- Closes one open side of the battery well in a tracked robot's hull, and ties the well's floor to the side frame.
- Datum: upper face of the well's floor. The floor and its two end walls are one folded 2 mm steel sheet, 334 mm apart inside, with 2 mm inner bend radii.
- The side frame's inner face is a vertical plane, flush with the floor's side edge. The lower frame tube's top is at +9 mm and the upper tube's underside at +74 mm. Both are welded steel.
- Cables run along the upper tube from +110 mm.
- Load: a share of two batteries, 206 N together, plus stones and mud from the belt beside it.
- Needed: 2 a year.

The part has to cover a 65 mm opening between two frame tubes and join three steel neighbours, so it is a flat plate of S235, laser-cut from the same 2 mm sheet as the floor and welded in.

It is 333.4 mm long, which leaves 0.3 mm at each end wall: loose enough to drop in, tight enough to weld. It stands on the floor and is 84 mm high. That laps the lower tube by 9 mm and the upper one by 10 mm, so there is a flat overlap to weld on at both, and the top edge stays 26 mm below the cables.

The corners have a 3 mm radius, which clears the 2 mm bends where the floor turns up into its end walls. Over so long a seam 206 N is a small load, so the plate needs no fold or rib.

The part in CadQuery (millimetres):

```python
"""Well side, drawn lying flat: y = 0 is the edge that stands on the well's floor, and y points up."""

import cadquery as cq

RAIL_H = 70
RAIL_Z = 211
RAIL_BOTTOM = RAIL_Z - RAIL_H / 2
SKIN_T = 2
WELL_FRONT = -168
WELL_REAR = 170
WELL_Z = 100


half, height = (WELL_REAR - WELL_FRONT) / 2 - SKIN_T - 0.3, RAIL_BOTTOM - WELL_Z + 8
side = (
    cq.Workplane("XY")
    .box(2 * half, height, SKIN_T, centered=(True, False, True))
    .edges("|Z")
    .fillet(3)
)

result = side
```
